Two of these pieces, joined face to face, make one front roller of a robotic mower. The roller's axis is 44 mm above the lawn, and the fork's crown passes 48 mm above the axis. It turns freely on an 8 mm steel pin. On one side the pin has a head 12 mm across and 2.2 mm thick, on the other stands the fork's only leg; between head and leg are 51.6 mm, or 52.4 when the pin has floated outward. Each roller carries about 12 N and may strike a root with 50 N. It has to swivel on wet turf without cutting it, and sand will reach the pin. 80,000 pieces a year.

A solid roller of 88 x 46 mm would weigh about 0.3 kg and shrink badly in the mould. Two hollow halves with a 2.6 mm wall avoid both. PA6 wears well against steel and sand and welds with ultrasound.

Both halves come from one mould. Half of the rim carries a 2 mm tongue, the other half a matching step, and a peg faces a hole, so any two fit together. The mould leaves 0.2 mm of interference on the joint for the weld to melt. Six ribs tie rim to hub and stop 3.5 mm short of the joint, clear of the tongue.

The outer edges are rounded by 14 mm, so that the roller slides round on turf. The hub runs on a land of 8.3 mm bore, 4.5 mm long, near each end. A recess 2.5 mm deep takes the pin's head.

From that recess to the far end the roller measures 50.5 mm. Nylon can grow by 2 to 3% when soaked, over 1 mm here, so I leave up to 1.9 mm of end play.

CAD program (build123d, mm):

```python
"""Roller half. Two are welded face to face on z = 0; a peg and a hole line them up. bite: what the mould leaves on the shear joint, which is drawn as welded."""

import math
from build123d import *

WALL = 2.6  # usual wall of the mouldings
RIB = 1.6
ROLLER_R, ROLLER_W, ROLLER_EDGE, ROLLER_HUB_D, ROLLER_HUB_W = 44, 46, 14, 17, 53
CASTER_PIN = 8
WELD_DEPTH = 2
UP = Vector(0, 0, 1)


def half_section(*points):
    """A sketch to revolve about Z, from (radius, z); a third number rounds that corner."""
    return Plane.XZ * outline(points)


def outline(corners, grow=0.0):
    """A polygon from (x, y) or (x, y, radius), grown outward."""
    points = [Vector(c[0], c[1]) for c in corners]
    if sum(a.cross(b).Z for a, b in zip(points, points[1:] + points[:1])) < 0:
        return outline(corners[::-1], grow)
    turns = []
    for k, corner in enumerate(corners):
        come, go = (points[k] - points[k - 1]).normalized(), (points[(k + 1) % len(points)] - points[k]).normalized()
        p = points[k] + (come + go).cross(UP) * (grow / (1 + come.dot(go)))
        if len(corner) < 3:
            turns.append([p])
            continue
        radius, half = corner[2] + math.copysign(1, come.cross(go).Z) * grow, math.acos(come.dot(go)) / 2
        turns.append([p - come * radius * math.tan(half), p + (go - come).normalized() * radius * (1 / math.cos(half) - 1), p + go * radius * math.tan(half)])
    arcs = [Edge.make_three_point_arc(*t) for t in turns if len(t) == 3]
    face = Face(Wire(arcs + [Edge.make_line(a[-1], b[0]) for a, b in zip(turns, turns[1:] + turns[:1]) if (a[-1] - b[0]).length > 1e-6]))
    return face if face.normal_at().Z > 0 else -face


def boss(d, root, tip, draft=0.0, at=(0, 0)):
    """A round post or hole, d across at z = root."""
    plane, height = Plane((at[0], at[1], root), x_dir=(1, 0, 0), z_dir=(0, 0, tip - root)), abs(tip - root)
    return Solid.make_cone(d / 2, d / 2 - height * math.tan(math.radians(draft)), height, plane) if draft else Solid.make_cylinder(d / 2, height, plane)


def rib(start, end, root, tip, thick=RIB, short=0.0, draft=0.6):
    """A rib from start to end in plan, thick at its tip; short slopes its far end, as on a gusset."""
    a, b, lean = Vector(start), Vector(end), abs(tip - root) * math.tan(math.radians(draft))
    way = (b - a).normalized()
    side = UP.cross(way)
    level = lambda p, q, t, z: Wire.make_polygon([p - side * t + UP * z, q - side * t + UP * z, q + side * t + UP * z, p + side * t + UP * z])
    return Solid.make_loft([level(a, b, thick / 2 + lean, root), level(a + way * lean, b - way * (lean + short), thick / 2, tip)], ruled=True)


def polar(radius, count=4, start=0.0, at=(0, 0)):
    return [(at[0] + radius * math.cos(a), at[1] + radius * math.sin(a)) for a in (math.radians(start + 360 * k / count) for k in range(count))]


bite = 0.0

side, hub, bore, peg = ROLLER_W / 2, ROLLER_HUB_W / 2, CASTER_PIN / 2 + 0.15, ROLLER_R - 13
with BuildPart() as half:
    revolve(half_section((bore + 0.2, 0), (bore + 2.2, 0), (bore + 2.6, side - WALL), (ROLLER_R - WALL - 0.5, side - WALL, ROLLER_EDGE - WALL), (ROLLER_R - WALL, 0), (ROLLER_R, 0), (ROLLER_R - 0.5, side, ROLLER_EDGE),
                         (ROLLER_HUB_D / 2 + 0.2, side), (ROLLER_HUB_D / 2, hub), (6.6, hub), (6.5, hub - 2.5), (bore, hub - 2.5), (bore, hub - 7)), Axis.Z)
    room = Solid.revolve(half_section((bore + 1, 0), (ROLLER_R - 1.3, 0), (ROLLER_R - 1.8, side - 1.3, ROLLER_EDGE - 1.3), (bore + 1, side - 1.3)), 360, Axis.Z)
    add(Compound([rib((0, 0), at, side, WELD_DEPTH + 1.5, 1.2) & room for at in polar(ROLLER_R, 6, 30)]))
    add([boss(d, side - 1.5, 0, 0.6, (x, 0)) for d, x in ((6.4, -peg), (4, peg))])
    add(boss(3.1, 0, side - WALL, 0.6, (-peg, 0)), mode=Mode.SUBTRACT)
    add(boss(2.9, 0, -3, 2, (peg, 0)))
    # the shear joint: a tongue round one half of the rim, and a step with a trap for the flash round the other
    inner, seam = ROLLER_R - WALL, ROLLER_R - WALL / 2
    tongue = half_section((inner, 0), (seam + bite / 2, 0), (seam + bite / 2, 0.5 - WELD_DEPTH), (seam - 0.4, -WELD_DEPTH), (inner, -WELD_DEPTH))
    step = half_section((inner - 1, 0), (seam + 0.3, 0), (seam - bite / 2, 0.4), (seam - bite / 2, WELD_DEPTH + 0.5), (inner - 1, WELD_DEPTH + 0.5))
    revolve(Rot(0, 0, -89.8) * tongue, Axis.Z, 179.6)
    revolve(Rot(0, 0, 90) * step, Axis.Z, 180, mode=Mode.SUBTRACT)

result = half.part
```
